Two coiled cords, each 7 mm thick, hang from a moving hood to the rear corner of a bench tester. Provide the fixed point for their lower ends. It mounts on the outer edge of an 8 mm thick frame bracket that has two M4 threads, 12 mm deep, one 38 mm above the other. The lower thread is the datum. Each cord is held by a P-clip with an M4 screw: one on the inboard side, 92 mm up and 12.5 mm to the rear, the other on the outboard side, 80 mm up and 12.5 mm to the rear. A moving leg comes as close as 9 mm in front of the threads, and nothing may reach more than 29.5 mm behind them. A careless tug can reach 60 N at either clip. People handle the cords, so no sharp edges. 120 a year.

One flat plate can carry a clip on each face, which keeps the two coils apart. I make it 36 mm wide and 106 mm high. It starts 7 mm ahead of the threads, 2 mm clear of the leg, and ends 29 mm behind them, inside the rear limit.

The worst tug is outward, square to the plate, at the upper clip, 54 mm above the upper fixing screw: 60 × 54 = 3,240 N mm. At that screw's hole the plate has 31.5 × 6 mm left, which gives about 17 MPa. Strength would allow less than 6 mm, but the clip screws thread straight into the plate, and 6 mm gives them eight turns of M4.

The outline is laser-cut in 5052-H32, with corners rounded from 4 to 20 mm. The holes are drilled in a jig, the edges tumbled, and the plate powder coated.

The model, in CadQuery:

```python
"""Cord cleat. It carries a clip on each face, and ends 0.5 mm short of the rear limit.

The lower thread, the datum, lies at y = 320, z = 148. x runs outward from the bracket's edge, y to the rear and z up.
"""

import cadquery as cq

CLEAR = {3: 3.4, 4: 4.5, 5: 5.5}
FRAME_Y = 316
BRACKET_T = 8
CLEAT_T = 6
CLEAT_Y = (313, 349)
CLEAT_Z = (141, 247)
CLEAT_SCREW_Z = (148, 186)
CLEAT_CLIP_AT = [(332.5, 240), (332.5, 228)]

CLEAT_FOOT_HOLES = [(FRAME_Y + BRACKET_T / 2, z) for z in CLEAT_SCREW_Z]

(front, rear), (low, top) = CLEAT_Y, CLEAT_Z
cleat = (
    cq.Workplane("YZ")
    .moveTo(front, low)
    .rect(rear - front, top - low, centered=False)
    .extrude(CLEAT_T)
    .edges("|X and <Y and <Z").fillet(4)
    .edges("|X and >Y and <Z").fillet(20)
    .edges("|X and >Y and >Z").fillet(4)
    .edges("|X and <Y and >Z").fillet(12)
    .copyWorkplane(cq.Workplane("YZ", origin=(CLEAT_T, 0, 0)))
    .pushPoints(CLEAT_FOOT_HOLES)
    .hole(CLEAR[4])
    .pushPoints(CLEAT_CLIP_AT)
    .hole(4)
)

result = cleat
```
